Equipment trays in a cart rest on small supports, one on each of four posts per tray. You are designing that support.

The post is 35 mm square steel tube with a 2 mm wall and outer corners rounded to 4 mm. Take its face as y = 0 and the tray's underside as z = 0. The tray is 2 mm sheet and begins 3 mm from the post. Its 7 mm hole lies at y = 17.5, on the post's centre line, for an M5 screw driven from above. Nobody can reach underneath with a spanner once the tray is in.

A loaded tray weighs about 5 kg. Allow 50 N on each support for jolts over door sills. We need 2,400 a year.

Since no nut can be held from below, the support needs its own thread. That sets the thickness: 6 mm of S235 gives M5 seven turns. Strength doesn't decide it, as 50 N at 17.5 mm on a 20 × 6 mm root gives 875 / 120 = 7 MPa.

The lug is a flat piece, laser cut, then drilled and tapped in a jig, and welded to the post. At 20 mm wide it leaves 7.5 mm of the post's width on each side. The post's rounded corner takes 4 mm of that, so 3.5 mm of flat is left for the weld, enough for a 3 mm fillet. It is 26 mm long, so 8.5 mm of steel lies beyond the screw's centre. The two outer corners are rounded to 5 mm; the root stays square to lie flat on the post.

The part in FreeCAD (millimetres):

```python
"""Tray lug. Welded to a post's inner face, y = 0; the tray lies on z = 0."""

import FreeCAD as App
import Part
from FreeCAD import Vector

LUG, LUG_SCREW = (20, 26, 6), 17.5  # the lugs on the posts, on which the trays lie

width, length, t = LUG
lug = Part.makeBox(width, length, t, Vector(-width / 2, 0, -t))
corners = [e for e in lug.Edges if abs(e.CenterOfMass.y - length) < 0.01 and abs(e.CenterOfMass.z + t / 2) < 0.01]
lug = lug.makeFillet(5, corners)
lug = lug.cut(Part.makeCylinder(5 / 2, t, Vector(0, LUG_SCREW, -t)))

result = lug
Part.show(result)
```
